All services of a 3 kW laser cabinet pass through its removable rear panel. Measure x from the cabinet's left edge as seen from behind, and z from the shop floor. We make 300 cabinets a year.

The panel sits between flanges at x = 26 and 289, a floor plate at z = 76 and a deck at z = 562. Against its inner face lies a 3 mm steel frame, open from x = 48 to 267 and from the floor plate up to z = 535. The frame's four M6 nuts lie at x = 38 and 277, z = 130 and 510. The laser source stands 90 mm in front of it, inside. Its two water pipes, with 26 mm threads, come straight through at (135, 200) and (190, 200).

Find room for:
- four M20 cable glands and one M20 gas inlet, with hexagons of 25 and 26 mm
- a rubber grommet for a 20 mm hole
- two clip-in breakers, cut-out 58 × 44 mm, with 4 mm rims

At least 0.017 m² must be open for air, and no finger may pass. An earth stud will be welded on inside.

Only the water pipes and the screws are fixed, so I sort everything else into rows around them, within the frame's opening. The panel is flat 1.5 mm DC01, 261 × 484 mm, cut by laser with 1 mm of gap all round.

The lowest row, at z = 130, has two glands and the gas inlet 60 mm apart, which leaves about 31 mm between their hexagons for a spanner. At z = 200 the pipes pass through 32 mm holes, 3 mm clear all round, so the panel comes off over them. A gland and the grommet stand on either side. Both breakers and the last gland share the row at z = 275, with 9 mm between the breakers' rims.

Above them are ten rows of slots in two columns, each slot 87.5 × 11 mm. They open 0.019 m² and are too narrow for a finger. A 10 mm web between the columns keeps the strips from bending. The panel is coated after its earth stud is welded on.

The part in build123d (millimetres):

```python
"""Laser back."""

import math
from build123d import *

CLEAR = {3: 3.4, 4: 4.5, 5: 5.5, 6: 6.6, 8: 9, 10: 11, 16: 18}
GLAND_HOLE = 20.2
SKIN_T = 1.5
FRAME_T = 3
FLOOR_T = 6
CASTOR_H = 70
POST = 26
CHILLER = (374, 360, 705)
LASER = (315, 640, 565)
CUT = Mode.SUBTRACT
PLANES = {"x": Plane.YZ, "y": Plane.XZ, "z": Plane.XY}


def spot(axis, at, level):
    return {"x": (level, *at), "y": (at[0], level, at[1]), "z": (*at, level)}[axis]


def outline(*points):
    """A polygon; a third number rounds its corner."""
    runs = []
    for before, here, after in zip(points[-1:] + points[:-1], points, points[1:] + points[:1]):
        p = Vector(here[:2])
        u, v = (Vector(before[:2]) - p).normalized(), (Vector(after[:2]) - p).normalized()
        if len(here) > 2 and here[2]:
            half = math.acos(u.dot(v)) / 2
            runs.append([p + u * here[2] / math.tan(half), p + (u + v).normalized() * here[2] * (1 / math.sin(half) - 1), p + v * here[2] / math.tan(half)])
        else:
            runs.append([p])
    return closed(runs)


def closed(runs):
    """The face inside points and three-point arcs, which straight lines join."""
    edges = []
    for run, following in zip(runs, runs[1:] + runs[:1]):
        if len(run) == 3:
            edges.append(Edge.make_three_point_arc(*run))
        if (Vector(run[-1]) - Vector(following[0])).length > 1e-6:
            edges.append(Edge.make_line(run[-1], following[0]))
    return Face(Wire(edges))


def disc(d, at=(0, 0)):
    return Face(Wire.make_circle(d / 2, Plane((*at, 0))))


def oblong(w, h, r=0, at=(0, 0), angle=0):
    return Pos(*at) * Rot(0, 0, angle) * outline((-w / 2, -h / 2, r), (w / 2, -h / 2, r), (w / 2, h / 2, r), (-w / 2, h / 2, r))


def span(u0, u1, v0, v1, r=0):
    return outline((u0, v0, r), (u1, v0, r), (u1, v1, r), (u0, v1, r))


def pad(sketch, axis, a, b, mode=Mode.ADD):
    """Extrudes a sketch, or several, from level a to level b."""
    faces = sketch if isinstance(sketch, list) else [sketch]
    add([extrude(Pos(spot(axis, (0, 0), a)) * (PLANES[axis] * f), abs(b - a), spot(axis, (0, 0), math.copysign(1, b - a)), mode=Mode.PRIVATE) for f in faces], mode=mode)


FLOOR_TOP = CASTOR_H + FLOOR_T
SOURCE_WATER = [(135, 200), (190, 200)]
LEADS_PORT = (230, 200)
STUB_HOLE = 32
CHILLER_POWER = (305, 320)
CHILLER_FLOW = (245, 320)
POWER_PORT, FLOW_PORT, CONTROL_PORT, MAINS_PORT, GAS_PORT, BREAKERS, BREAKER_CUT = (85, 200), (235, 275), (110, 130), (170, 130), (230, 130), [(170, 275), (95, 275)], (58, 44)
GLAND_PORTS = {CHILLER: [CHILLER_POWER, CHILLER_FLOW], LASER: [POWER_PORT, MAINS_PORT, CONTROL_PORT, FLOW_PORT]}
VENT_W = 11
VENT_PITCH = 16
VENT_WEB = 10


def panel_screws(size):
    return [(x, z) for z in (130, 510) for x in (POST + 12, size[0] - POST - 12)]


def cabinet_panel(size, low, high, openings):
    with BuildPart() as panel:
        pad(span(POST + 1, size[0] - POST - 1, low, high, 1.5), "y", 0, SKIN_T)
        pad(openings, "y", -1, 3, CUT)
    return panel.part


def vents(middle, width, low, rows):
    """Two columns of slots, too narrow for a finger"""
    return [oblong((width - VENT_WEB) / 2, VENT_W, 4, (middle + side * (width + VENT_WEB) / 4, low + VENT_PITCH * k)) for side in (1, -1) for k in range(rows)]


def cabinet_back(size, *openings):
    return cabinet_panel(size, FLOOR_TOP + 1, size[2] - FRAME_T - 1, [disc(CLEAR[6], p) for p in panel_screws(size)] + list(openings))


result = cabinet_back(LASER, *vents(LASER[0] / 2, 185, 330, 10), disc(20, LEADS_PORT), *[disc(STUB_HOLE, p) for p in SOURCE_WATER], *[disc(GLAND_HOLE, p) for p in (*GLAND_PORTS[LASER], GAS_PORT)], *[oblong(*BREAKER_CUT, 2, p) for p in BREAKERS])
```
